Design the lever that turns a motor's rope pull into force on a haptic device's link; measure from its pivot bore and mid-plane. It clamps on a 10 mm shaft, swings 40° each way, and is driven 12:1 by a 0.6 mm rope from a capstan of 6 mm pitch diameter, both rope ends being fixed to the lever at 63 N, one through an M3 tension screw. At 148.5 mm an elbow yoke with a 10.05 mm slot seats on its end, held by an M4 screw along the lever. A rubber stop reaches 7 mm into one face and takes 290 N at 19 to 30 mm from the pivot, or 1,100 N should the controller fail; an M4 locking screw meets that face at 26 mm, on the line from the pivot to the elbow's axis, which stands at 150 mm and 12.5 mm off the lever's centre line, on the tension screw's side; and the link twists the lever with 9 N·m. Make 20 a year, light enough for a hand to swing.

Twelve to one on a 6 mm capstan asks for a 72 mm rope circle, so the lever's root is its own drum, cut to a 35.7 mm radius for the rope's centre to run at 36. From there it tapers to 11 mm at the tip. The thickness is 10 mm, to fit the yoke's slot.

I mill it from 6061-T6 plate, drum and bore in one set-up so they run true. Four triangular pockets, 5 mm deep, save weight and leave 2.5 mm ribs on a 5 mm floor. The floor matters: ribs alone would resist the 9 N·m twist poorly. A half-round pocket, 8 mm deep, takes the stop with 1 mm to spare, and its straight rib meets the stop flat. That rib stands 5 mm above the floor behind it; the 1,100 N bends it to about 170 MPa at most, and 6061-T6 yields at 276. Pocket corners suit a 4 mm cutter.

A lug on each edge holds a rope end: one is tapped M3, the other has a 1.3 mm hole, countersunk where the rope enters. The locking hole is countersunk too, so the screw draws the lever into place.

The part in CadQuery (millimetres):

```python
"""Crank."""

import math
import cadquery as cq

CRANK_LENGTH = 150  # pivot to elbow, along the crank's centre line
ELBOW_OFFSET = 12.5  # the elbow stands this far before that line
CRANK_LEAN = math.degrees(math.atan2(ELBOW_OFFSET, CRANK_LENGTH))
LEAD_IN = 0.3
TAP_DRILL = {3: 2.5, 4: 3.3, 5: 4.2, 6: 5}
TAP_DEPTH, DRILL_DEPTH = 13, 16  # blind M4 and M5 holes
PIVOT_BEARING = (10, 22, 6, 25, 1.5, 13.8, 19.4)  # F6900ZZ, 19.4 apart: 600 N at full reach, static rating 1270 N
ZERO_RADIUS, ZERO_HOLE = 26, 4.1  # the zeroing screw locks the crank in its radial position
ZERO_CONE = 1.2  # the hole's countersink draws the crank in from 3 degrees off
ROPE_D = 0.6
DRUM_PITCH_D = 72
CRANK_THICKNESS, CRANK_TIP, CRANK_END = 10, 11, CRANK_LENGTH - 1.5
DRUM_RADIUS = (DRUM_PITCH_D - ROPE_D) / 2
TAPER = math.degrees(math.acos(-DRUM_RADIUS / math.hypot(CRANK_TIP / 2, CRANK_END)) - math.atan2(CRANK_END, -CRANK_TIP / 2))
RIB, POCKET_DEPTH, STOP_POCKET_DEPTH, CRANK_HUB = 2.5, 5, 8, 18
POCKET_CORNER = 2.2  # round for a 4 mm cutter
TRUSS_Y, TRUSS_X, TRUSS_FOOT = 73, 17, 3  # the cross rib, and where the V ribs meet it and the pivot
LUG_START, LUG_LENGTH, LUG_HEIGHT, LUG_HOLE, LUG_FILLET = 62, 6, 8.5, 5, 2.2  # along and off the edge
ROPE_HOLE, ROPE_SHIFT = 1.3, 2  # chamfered where the rope leaves it, and off the middle toward its strand


def polar(radius, angle):
    return radius * math.cos(math.radians(angle)), radius * math.sin(math.radians(angle))


def tapped(d):
    """The room of a blind hole along -z with its drill point; a tapped one has its pilot below the thread."""
    r = TAP_DRILL[d] / 2
    tip = DRILL_DEPTH + r * math.tan(math.radians(31))
    return (
        cq.Workplane("XZ")
        .polyline([(0, 0), (d / 2, 0), (d / 2, -TAP_DEPTH), (r, -TAP_DEPTH), (r, -DRILL_DEPTH), (0, -tip)])
        .close()
        .revolve(360, (0, 0, 0), (0, 1, 0))
    )


def edge_frame(side):
    """On the crank's back (1) or front (-1) edge where it leaves the drum: Y along the edge, side * X off it."""
    return cq.Location((0, 0, 0), (0, 0, 1), side * TAPER) * cq.Location((side * DRUM_RADIUS, 0, 0))


def crank_blade():
    x, y = polar(DRUM_RADIUS, TAPER)
    return (
        cq.Workplane("XY")
        .moveTo(x, y)
        .lineTo(CRANK_TIP / 2, CRANK_END)
        .lineTo(-CRANK_TIP / 2, CRANK_END)
        .lineTo(-x, y)
        .threePointArc((0, -DRUM_RADIUS), (x, y))
        .close()
    )


def crank_body():
    roots = [
        cq.Vector(*(edge_frame(side) * cq.Location((0, y, 0))).toTuple()[0])
        for side in (1, -1)
        for y in (LUG_START, LUG_START + LUG_LENGTH)
    ]
    body = crank_blade().extrude(CRANK_THICKNESS / 2, both=True)
    lug = cq.Workplane("XY").box(2 * LUG_HEIGHT, LUG_LENGTH, CRANK_THICKNESS).edges("|Z").fillet(1)
    for side in (1, -1):
        place = edge_frame(side) * cq.Location((0, LUG_START + LUG_LENGTH / 2, 0))
        body = body.union(cq.Workplane(obj=lug.val().moved(place)))
    return (
        body.edges("|Z")
        .filter(lambda e: any((e.Center() - p).Length < 1e-3 for p in roots))
        .fillet(LUG_FILLET)
    )


def crank_pockets():
    """Four triangles between the ribs of the truss, and the half round in which the stop pad lies, each with its depth."""
    pad_y = ZERO_RADIUS + 4
    pad_x = TRUSS_FOOT + (TRUSS_X - TRUSS_FOOT) * pad_y / TRUSS_Y
    run = TRUSS_X - TRUSS_FOOT
    pockets = (
        cq.Sketch()
        .face(crank_blade().offset2D(-RIB).val())
        .push([(0, 0), (0, TRUSS_Y)])
        .rect(DRUM_PITCH_D, RIB, mode="s")
        .reset()
    )
    for side in (1, -1):
        pockets = (
            pockets.push([(side * (TRUSS_FOOT + TRUSS_X) / 2, TRUSS_Y / 2)])
            .rect(math.hypot(run, TRUSS_Y), RIB, angle=math.degrees(math.atan2(TRUSS_Y, side * run)), mode="s")
            .reset()
        )
    pockets = (
        pockets.polygon([(-TRUSS_FOOT, 0), (TRUSS_FOOT, 0), (pad_x, pad_y), (-pad_x, pad_y), (-TRUSS_FOOT, 0)], mode="s")
        .circle(CRANK_HUB / 2, mode="s")
        .push([(0, CRANK_END)])
        .rect(DRUM_PITCH_D, 2 * (DRILL_DEPTH + RIB), mode="s")
        .reset()
        .clean()
    )
    rounded = []
    for face in pockets.faces().vals():
        wire = face.outerWire().offset2D(-POCKET_CORNER)[0].offset2D(POCKET_CORNER)[0]
        depth = POCKET_DEPTH if face.Center().y > 0 else STOP_POCKET_DEPTH
        rounded.append((cq.Sketch().face(wire), depth))
    return rounded


def lug_frame(side):
    """On the tip side of a lug, Z along the rope toward the tip."""
    return (
        edge_frame(side)
        * cq.Location((side * LUG_HOLE, LUG_START + LUG_LENGTH, -side * ROPE_SHIFT))
        * cq.Location((0, 0, 0), (1, 0, 0), -90)
    )


ZERO_AT = polar(ZERO_RADIUS, 90 + CRANK_LEAN)
CRANK_TIP_HOLE = cq.Location((0, CRANK_END, 0), (1, 0, 0), -90)
ROPE_MOUTH = lug_frame(1) * cq.Location((0, 0, -LUG_LENGTH), (1, 0, 0), 180)

top = cq.Workplane("XY", origin=(0, 0, CRANK_THICKNESS / 2))

crank = crank_body()
for pocket, depth in crank_pockets():
    crank = crank.cut(top.placeSketch(pocket).extrude(-depth))
crank = (
    crank.copyWorkplane(top)
    .hole(PIVOT_BEARING[0])
    .pushPoints([ZERO_AT])
    .cskHole(ZERO_HOLE, ZERO_HOLE + 2 * ZERO_CONE, 90)
)
crank = crank.cut(cq.Workplane(obj=tapped(4).val().moved(CRANK_TIP_HOLE)))
crank = (
    crank.copyWorkplane(cq.Workplane(cq.Plane(lug_frame(-1))))
    .hole(3, LUG_LENGTH + LUG_FILLET)
    .copyWorkplane(cq.Workplane(cq.Plane(ROPE_MOUTH)))
    .cskHole(ROPE_HOLE, ROPE_HOLE + 2 * LEAD_IN, 90, LUG_LENGTH + LUG_FILLET)
)
crank = crank.edges(
    cq.selectors.BoxSelector(
        (-6, -6, CRANK_THICKNESS / 2 - 0.1), (6, 6, CRANK_THICKNESS / 2 + 0.1), boundingbox=True
    )
).chamfer(LEAD_IN)

result = crank
```
